To switch a toy robot on, a child moves this piece sideways in a window in its back. Distances run outward from the circuit board inside. The slide switch on the board is 5.8 mm high; its 2 mm round lever reaches 9 mm and travels 3 mm. The back wall lies between 16.4 and 19.4 mm, and its window is 13.6 mm along the travel and 7.5 mm high. The piece must not come out, nor leave a gap to look or poke through at either end of its travel. A plug on the board, 8 mm high, has its side 3.7 mm above the lever's centreline. Fingers push with about 5 N. One goes in each robot, 100,000 a year.

Nothing needs to hold this piece except its neighbours: it is trapped between switch and wall. Moulded ABS is stiff enough for 5 N.

The body is 10 x 7 mm and, with the ridges on its face, 14 mm long, from 0.2 mm above the switch to about 0.5 mm proud of the back. In the window it has 0.3 mm left at each end of the travel and 0.25 mm above and below.

A flange of 17.4 x 9 mm, 1.2 mm thick, lies just inside the wall. With the slider 1.5 mm off centre it still covers the window's far end by 0.4 mm, so the opening stays closed and the piece can't come out.

A 2.15 mm hole, 5 mm deep, takes the lever. Two pockets beside it thin the side walls to about 1.3 mm, so the outer face sinks less. Three ridges on that face give the finger a hold. The body narrows both ways from the flange, where the mould parts.

The part in CadQuery (millimetres):

```python
"""Switch slider. Its flange closes the window from inside. z = 0 is its open end."""

import cadquery as cq

RIB = 1.2
SLIP = 0.15
SLIDER = (10, 7, 24, 38)
SLIDER_FLANGE = (8.7, 4.5, 8.6)  # half width, half height and level
SWITCH_LEVER = (2, 9)

width, height, start, end = SLIDER
length = end - start

# the body narrows from the flange toward both ends
section = cq.Sketch().rect(width, height).vertices().fillet(0.8)
flange_plane = cq.Workplane("XY", origin=(0, 0, SLIDER_FLANGE[2]))
lower = flange_plane.placeSketch(section).extrude(-SLIDER_FLANGE[2], taper=1)
upper = flange_plane.placeSketch(section).extrude(length - 0.6 - SLIDER_FLANGE[2], taper=1)

flange = (
    flange_plane.rect(2 * SLIDER_FLANGE[0], 2 * SLIDER_FLANGE[1])
    .extrude(RIB)
    .edges("|Z")
    .fillet(1)
)

# grip ribs
ribs = (
    cq.Workplane("XY", origin=(0, 0, length - 0.7))
    .rarray(2.8, 1, 3, 1)
    .rect(1.4, height - 2)
    .extrude(0.7, taper=15)
)

# hollows on either side of the lever
hollows = (
    cq.Workplane("XY")
    .rarray(5.8, 1, 2, 1)
    .rect(1.7, height - 2.6)
    .extrude(length - 3, taper=1)
)
lever = cq.Workplane("XY").circle((SWITCH_LEVER[0] + SLIP) / 2).extrude(5)

result = lower.union(upper).union(flange).union(ribs).cut(hollows).cut(lever)
```
